The rear shield of a servo motor carries bearing, brake, resolver and power connector. Datum: stator's rear face; z rearward, y up.

- Stator: 126 mm across, 80 mm flats, spigot 106.94 x 2 mm; winding parts 105.4 mm across to z 15.5; a plug header on them reaches y 58, from x -19.9 to -6.1 and z 14 to 23.1.
- M6 tie screws at (-33, 56) and each quarter turn; M8 heads pass outside on a 130 mm circle at 45 degrees.
- Slotted dowels 8 mm across, round the tie screws at (-33, 56) and (33, -56): the stator's enter by 3.5 mm, the next housing's by 4 mm.
- Brake 82 mm across, rear face z 57; three M5 screws on 70 mm at 90, 210, 330 degrees.
- Bearing 47 x 14 mm from z 59.5, then a 0.5 mm shim; outer ring clamped by the brake.
- Resolver: pilot 50 mm, collar seat z 87; three M3 on 61 mm at 30, 150, 270 degrees.
- Next housing: face z 61, bore 104 mm, sealed.
- Connector: 17 mm port at x -13, z 17; M3 at 23.5 mm pitch.
- Lead window at 60 degrees, radius 44.5, for the tail of a lead guide, 11.8 x 6 mm, set 1.75 mm toward the earth screw; M4 earth at 120 degrees, radius 45.5.
- 13 Nm, 180 N radial; 10,000 yearly.

So many seats on one axis call for one casting, and 10,000 a year pays for a die. A380 is cast with 4 mm walls, 0.7 degrees of draft outside and 1.3 inside. The seats are then turned from both ends.

A floor 4.5 mm thick, from z 57 to 61.5, divides the piece. The brake seats on its front. From its back rises a hub with the bearing in front and the resolver's pilot behind. The bearing seat is 0.03 mm shallower than the brake's spigot, ring and shim together, so the spigot clamps the ring as the brake meets its pad.

A spigot 6 mm high centres the next housing and carries an O-ring groove. Three posts beside the hub take the resolver's M3 screws, and another takes the earth screw.

The drafted top flat gets a cast pad, milled level for the connector. Two ribs under it give the M3 threads their depth. The corners are cut back to clear the M8 heads.

The model, in CadQuery:

```python
"""Rear shield. z counts from the motor's flange face, so the stator's rear face lies at z 79."""

import math
import cadquery as cq

SIDE = 126
HALF = SIDE / 2
FLAT = 80
EDGE_R, ROOT_R = 3, 6.8
CHANNEL = 38.8  # the flanks lean in to this corner, so that an M8 head passes along the body with 0.3 to spare
REAR_Z = 79
HOUSING_Z = 140
SEAM = 0.7  # chamfer on each side of a joint
STOCK = 0.5  # left on the castings for machining
LEAD = 0.5  # lead-in chamfer of seats and spigots
QUARTERS = (0, 90, 180, 270)
FLANGE_D = 158
WALL = 4
SHIELD_ROOM_R = 52.7
BAY_X = 35.2
BAY_Y = HALF - WALL
BOSS_R, ROOM_CORNER_R = 7.5, 2.5
CAST_R, RIB_ROOT_R = 1.5, 0.6
REAR_DRAFT = (0.7, 1.3)
PIN_DRAFT = 1.7
PILOT_D, PILOT_DEPTH = 107, 2.3  # recess that centres a shield on the stack; it leaves a land of 3 or more for the sealant
WINDING_ROOM_D = 106
TIE = (-33, 56)
M5_CLEAR = 5.5
M6_CLEAR = 6.6
TAP_DRILL = {3: 2.5, 4: 3.3, 5: 4.2, 6: 5}
DOWEL_D = 8
DOWEL_IN = 4
DOWEL_DEPTH = DOWEL_IN + 0.3
SHEET = 0.5
END_SHEETS = 4  # round sheets at each end, which make the stack's spigots
FORMER_H = 12
GUIDE_T = 1.5
TAIL_ANGLE = 60
TAIL_WALL = 0.9
EARTH_LANE = (2.6, 2.2)
REAR_BEARING, REAR_BEARING_Z = (20, 47, 14), 138.5  # 6204, located
SEAT_PLAY = 0.01  # the bearing's seat is H6
SEAT_SHIM, SEAT_NIP = (37, 46.9, 0.5), 0.03  # DIN 988, chosen in steps of 0.05, so that the brake clamps the ring as it meets its pad
REAR_FLOOR_Z, REAR_HUB_D, REAR_SHOULDER_D = 136, 57.5, 41
BRAKE_D = 82
BRAKE_PCD = 70
BRAKE_SCREWS = (90, 210, 330)
RESOLVER_D = 50
RESOLVER_SEAT_Z = 166
CLAMPS = (30, 150, 270)
CLAMP_PCD = 61
JOINT_D, JOINT_H, JOINT_RING_D = 104, 6, 98
JOINT_GROOVE_D = 101.7
JOINT_GROOVE_W = 2
JOINT_GROOVE_Z = HOUSING_Z + 2
WINDOW_R, WINDOW_W, WINDOW_RUN = 44.5, 6.6, 11  # for the lead guide's tail
EARTH_PCD = 91
EARTH_ANGLE = 120
EARTH_Z = HOUSING_Z + JOINT_H
POWER = (-13, 96, 0)
PAD_Y, PAD_W = HALF + 0.2, 32  # a level seat on the drafted flat
BASE_PITCH = 23.5
BASE_TAP = 5.8
BASE_DRILL = 6.6
PORT_D, PORT_DEPTH, PAD_RIB_W, PAD_RIB_Y = 17, 9, 6, 54.3


def turned_by(point, angle):
    """A point of the cross section, turned about the shaft."""
    x, y = point
    c, s = math.cos(math.radians(angle)), math.sin(math.radians(angle))
    return x * c - y * s, x * s + y * c


def polar(d, angle):
    return turned_by((d / 2, 0), angle)


def slope(length, angle):
    return length * math.tan(math.radians(angle))


TIES = [turned_by(TIE, a) for a in QUARTERS]
EARTH = polar(EARTH_PCD, EARTH_ANGLE)


def level(z):
    return cq.Workplane("XY", origin=(0, 0, z))


def outline(corners):
    """A closed outline through (u, v) or (u, v, corner radius)."""
    points = [tuple(c[:2]) for c in corners]
    sketch = cq.Sketch().polygon(points + points[:1])
    for u, v, r in [c for c in corners if len(c) == 3]:
        sketch = sketch.vertices(cq.selectors.NearestToPointSelector((u, v, 0))).fillet(r).reset()
    return sketch


def inset(corners, distance):
    """The corners of a counterclockwise outline, moved in by a distance."""
    moved = []
    for i, (x, y, r) in enumerate(corners):
        x0, y0, _ = corners[i - 1]
        x1, y1, _ = corners[(i + 1) % len(corners)]
        a, b = math.hypot(x - x0, y - y0), math.hypot(x1 - x, y1 - y)
        ax, ay, bx, by = (x - x0) / a, (y - y0) / a, (x1 - x) / b, (y1 - y) / b
        k = distance / (1 + ax * bx + ay * by)
        moved.append((x - k * (ay + by), y + k * (ax + bx), r - math.copysign(distance, ax * by - ay * bx)))
    return moved


def section(corners):
    """A round body, through (diameter, z) or (diameter, z, corner radius)."""
    return cq.Workplane("XZ").placeSketch(outline([(d / 2, *rest) for d, *rest in corners])).revolve()


def bore(steps):
    """The round body inside a list of (diameter, z)."""
    return section([(0, steps[0][1]), *steps, (0, steps[-1][1])])


def tube(inner, outer, z0, z1):
    return section([(inner, z0), (outer, z0), (outer, z1), (inner, z1)])


def facing(body, at, way):
    """A round body, moved to a point and turned to a direction."""
    return cq.Workplane(obj=body.val().moved(cq.Location(cq.Plane(origin=at, normal=way))))


def drilled(d, depth, at, way, tap=None):
    """A blind hole with its drill point; tap: (thread, depth)."""
    steps = [(tap[0], 0), tap, (d, tap[1])] if tap else [(d, 0)]
    return facing(section([(0, 0), *steps, (d, depth), (0, depth + slope(d / 2, 31))]), at, way)


def cored(d, z0, z1, draft=PIN_DRAFT):
    """A core pin that is d across at z0 and tapers toward z1."""
    return bore([(d, z0), (d - 2 * slope(abs(z1 - z0), draft), z1)])


def pins(pin, places):
    return cq.Workplane("XY").pushPoints(places).eachpoint(lambda loc: pin.val().moved(loc))


def cross(corner=CHANNEL):
    """The section of the body."""
    quarter = [(corner, corner, ROOT_R), (FLAT / 2, HALF, EDGE_R), (-FLAT / 2, HALF, EDGE_R)]
    return outline([(*turned_by((x, y), angle), r) for angle in QUARTERS for x, y, r in quarter])


def shell_blank(parting, z1, draft):
    """A drafted length of the body, widest at the parting, with a seam chamfer and stock at both ends."""
    blank = level(parting).placeSketch(cross()).extrude(z1 - parting + STOCK, taper=draft)
    blank = blank.faces(">Z").edges().chamfer(SEAM + STOCK)
    return blank.union(level(parting).placeSketch(cross()).extrude(-(SEAM + STOCK), taper=45))


def room(bays, corner_r, side=BAY_X):
    """The mouth of a casting: a bay under each flat, given as the top one is, from right to left."""
    root = corner_r * math.sqrt(2) - side
    quarters = [[(side, root, ROOM_CORNER_R), *bay, (-side, root, ROOM_CORNER_R)] for bay in bays]
    return [(*turned_by((x, y), angle), r) for angle, corners in zip(QUARTERS, quarters) for x, y, r in corners]


def bay_corner(bay_x=BAY_X):
    return [(bay_x, BAY_Y, ROOM_CORNER_R)]


def boss(place, reach, bay_x=BAY_X):
    """The corners of a bay that pass round a screw."""
    side, x, y = math.copysign(1, place[0]), abs(place[0]) - reach, place[1] - reach
    corners = [(side * bay_x, y, ROOM_CORNER_R), (side * x, y, reach - 2), (side * x, BAY_Y, ROOM_CORNER_R)]
    return corners[:: int(side)]


def pad_rib(connector, side):
    """The corners of a rib that takes two of a connector's screws."""
    right, left = (connector[0] + side * BASE_PITCH / 2 + k * PAD_RIB_W / 2 for k in (1, -1))
    return [(right, BAY_Y, ROOM_CORNER_R), (right, PAD_RIB_Y, CAST_R), (left, PAD_RIB_Y, CAST_R), (left, BAY_Y, ROOM_CORNER_R)]


def room_core(mouth, z0, z1, angle, r=1):
    """The core that forms a room from its mouth at z0 to its floor at z1."""
    end = outline(inset(mouth, slope(z1 - z0, angle))).moved(cq.Location((0, 0, z1 - z0)))
    return level(z0).placeSketch(outline(mouth), end).loft(ruled=True).faces(">Z").edges().fillet(r)


def base_holes(connector):
    x, z, _ = connector
    return [(x + i * BASE_PITCH / 2, z + k * BASE_PITCH / 2) for i in (-1, 1) for k in (-1, 1)]


def cast_pad(connector, parting, end, draft):
    """The pad under a connector; it runs out at the parting."""
    top = PAD_Y + STOCK / 2 + slope(end - parting, draft)
    depth = WALL - 0.5
    return cq.Workplane("XY", origin=(connector[0], top - depth / 2, parting)).rect(PAD_W, depth).extrude(end - parting, taper=draft)


def connector_seat(connector):
    """What is milled and drilled for a connector: its seat, the port for the leads and four M3 holes."""
    x, z, _ = connector
    seat = cq.Workplane("XY", origin=(x, PAD_Y + WALL / 2, z)).box(2 * PAD_W, WALL, 2 * PAD_W)
    port = facing(bore([(PORT_D + 2 * LEAD, 0), (PORT_D, LEAD)]), (x, PAD_Y, z), (0, -1, 0))
    return [seat, port, drilled(PORT_D, PORT_DEPTH, (x, PAD_Y, z), (0, -1, 0)),
        *[drilled(TAP_DRILL[3], BASE_DRILL, (u, PAD_Y, v), (0, -1, 0), (3, BASE_TAP)) for u, v in base_holes(connector)]]


def dowel_holes(z, way, places, depth=DOWEL_DEPTH, d=DOWEL_D):
    return pins(bore([(d + 0.6, z), (d, z + way * 0.3), (d, z + way * depth)]), places)


OUTSIDE_D = FLANGE_D + 4


def pilot_recess(z):
    """The seat of the stack's spigot, and behind it the room for the former and the lead guide's ring."""
    end = z + END_SHEETS * SHEET + FORMER_H + GUIDE_T + 0.7
    return [(PILOT_D + 0.6, z), (PILOT_D, z + 0.3), (PILOT_D, z + PILOT_DEPTH), (WINDING_ROOM_D, z + PILOT_DEPTH), (WINDING_ROOM_D, end),
        (WINDING_ROOM_D - 4, end)]


REAR_PARTING = REAR_Z + SEAM
REAR_BEARING_END = REAR_BEARING_Z + REAR_BEARING[2]
REAR_SEAT_D, REAR_SEAT_END = REAR_BEARING[1] + SEAT_PLAY, REAR_BEARING_END + SEAT_SHIM[2] - SEAT_NIP
REAR_LIP_END = REAR_BEARING_END + SEAT_SHIM[2] + 3
REAR_SEAT = [(REAR_SEAT_D + 2 * LEAD, REAR_FLOOR_Z), (REAR_SEAT_D, REAR_FLOOR_Z + LEAD), (REAR_SEAT_D, REAR_SEAT_END), (REAR_SHOULDER_D, REAR_SEAT_END),
    (REAR_SHOULDER_D, REAR_LIP_END)]
RESOLVER_SEAT = [(RESOLVER_D + 2 * LEAD, RESOLVER_SEAT_Z), (RESOLVER_D, RESOLVER_SEAT_Z - LEAD), (RESOLVER_D, REAR_LIP_END)]
JOINT_SPIGOT_D = JOINT_D - 0.05
JOINT_SPIGOT = [(JOINT_SPIGOT_D - 2 * LEAD, HOUSING_Z + JOINT_H), (JOINT_SPIGOT_D, HOUSING_Z + JOINT_H - LEAD), (JOINT_SPIGOT_D, HOUSING_Z)]
BRAKE_PAD_D = BRAKE_D + 0.5
REAR_SHUT_Z = (REAR_SEAT_END + REAR_LIP_END) / 2
REAR_PIN_Z = (REAR_Z + HOUSING_Z) / 2
REAR_PIN_D = DOWEL_D - STOCK
CLAMP_TAP, CLAMP_DRILL = 8, 9.5
WINDOW = turned_by((WINDOW_R, (EARTH_LANE[0] + TAIL_WALL) / 2), TAIL_ANGLE)


def rear_shield_casting():
    outer, inner = REAR_DRAFT
    floor, back, hub_top, ring_top = REAR_FLOOR_Z + STOCK, HOUSING_Z + STOCK, RESOLVER_SEAT_Z + STOCK, HOUSING_Z + JOINT_H + STOCK
    shield = shell_blank(REAR_PARTING, HOUSING_Z, outer)
    shield = shield.union(cast_pad(POWER, REAR_PARTING, POWER[1] + PAD_W / 2, outer))
    top = bay_corner() + pad_rib(POWER, 1) + pad_rib(POWER, -1)[:2] + boss(TIE, BOSS_R)[1:]
    shield = shield.cut(room_core(room([top] + [bay_corner() + boss(TIE, BOSS_R)] * 3, SHIELD_ROOM_R), REAR_Z - STOCK, floor, inner))

    # brake pad, earth post, spigot ring, and the hub for bearing and resolver
    shield = shield.union(bore([(BRAKE_PAD_D - 1, REAR_FLOOR_Z - STOCK), (BRAKE_PAD_D, floor)]))
    shield = shield.union(pins(bore([(11, HOUSING_Z), (11, back), (9, back, RIB_ROOT_R), (8.5, ring_top)]), [EARTH]))
    root = REAR_HUB_D + 2 * slope(hub_top - back, 2)
    shield = shield.union(section([(0, HOUSING_Z), (JOINT_D + 5, HOUSING_Z), (JOINT_D + 5, back), (JOINT_D + 2 * STOCK + 0.3, back, RIB_ROOT_R),
        (JOINT_D + 2 * STOCK, ring_top), (JOINT_RING_D, ring_top), (JOINT_RING_D - 0.8, back, 0.8), (root, back, 0.8), (REAR_HUB_D, hub_top),
        (0, hub_top)]))

    # clamp posts, with fillets where they meet the back and the hub
    post = (
        cq.Workplane("XY", origin=(CLAMP_PCD / 2 + 2, 0, HOUSING_Z))
        .placeSketch(cq.Sketch().rect(13, 8).vertices().fillet(3).reset())
        .extrude(hub_top - HOUSING_Z, taper=1.5)
    )
    for a in CLAMPS:
        shield = shield.union(post.rotate((0, 0, 0), (0, 0, 1), a))
    posts = [polar(CLAMP_PCD + 4, a) for a in CLAMPS]

    def at_post_root(edge):
        c = edge.Center()
        near = min(math.hypot(c.x - x, c.y - y) for x, y in posts) < 7
        return near and back - 0.1 < c.z < hub_top - 0.1 and (c.z < back + 1.5 or math.hypot(c.x, c.y) < root / 2 + 1)

    shield = shield.edges().filter(at_post_root).fillet(RIB_ROOT_R)

    seat, lip, pilot = REAR_BEARING[1] - 2 * STOCK, REAR_SHOULDER_D - 2 * STOCK, RESOLVER_D - 2 * STOCK
    shield = shield.cut(bore([(seat, REAR_FLOOR_Z - STOCK), (seat - 1, REAR_SEAT_END - STOCK, 1), (lip, REAR_SEAT_END - STOCK), (lip - 0.2, REAR_SHUT_Z),
        (lip, REAR_LIP_END + STOCK), (pilot - 0.8, REAR_LIP_END + STOCK, 1), (pilot, hub_top)]))
    shield = shield.cut(pins(cored(REAR_PIN_D, REAR_Z - STOCK, REAR_PIN_Z), TIES))
    return shield.cut(pins(cored(REAR_PIN_D, back, REAR_PIN_Z), TIES))


shield = (
    rear_shield_casting()
    .cut(bore([(OUTSIDE_D, REAR_Z - 1), (OUTSIDE_D, REAR_Z), *pilot_recess(REAR_Z), (BRAKE_PAD_D + 1, REAR_FLOOR_Z), *REAR_SEAT]))
    .cut(bore([(OUTSIDE_D, RESOLVER_SEAT_Z + 1), (OUTSIDE_D, HOUSING_Z), *JOINT_SPIGOT[::-1], (BRAKE_D, HOUSING_Z + JOINT_H), (BRAKE_D, RESOLVER_SEAT_Z),
        *RESOLVER_SEAT]))
    .cut(tube(JOINT_GROOVE_D, JOINT_D, JOINT_GROOVE_Z, JOINT_GROOVE_Z + JOINT_GROOVE_W))
)
for tool in connector_seat(POWER):
    shield = shield.cut(tool)
shield = (
    shield.cut(pins(bore([(M6_CLEAR, REAR_Z), (M6_CLEAR, HOUSING_Z)]), TIES))
    .cut(dowel_holes(REAR_Z, 1, TIES[::2]))
    .cut(dowel_holes(HOUSING_Z, -1, TIES[::2]))
    .cut(pins(bore([(M5_CLEAR, REAR_FLOOR_Z - 1), (M5_CLEAR, HOUSING_Z + 1)]), [polar(BRAKE_PCD, a) for a in BRAKE_SCREWS]))
    .cut(level(REAR_FLOOR_Z).pushPoints([WINDOW]).slot2D(WINDOW_RUN + WINDOW_W, WINDOW_W, TAIL_ANGLE + 90).extrude(EARTH_Z - REAR_FLOOR_Z))
)
for a in CLAMPS:
    shield = shield.cut(drilled(TAP_DRILL[3], CLAMP_DRILL, (*polar(CLAMP_PCD, a), RESOLVER_SEAT_Z), (0, 0, -1), (3, CLAMP_TAP)))
shield = shield.cut(pins(bore([(4, REAR_FLOOR_Z), (4, EARTH_Z)]), [EARTH]))  # M4

result = shield
```
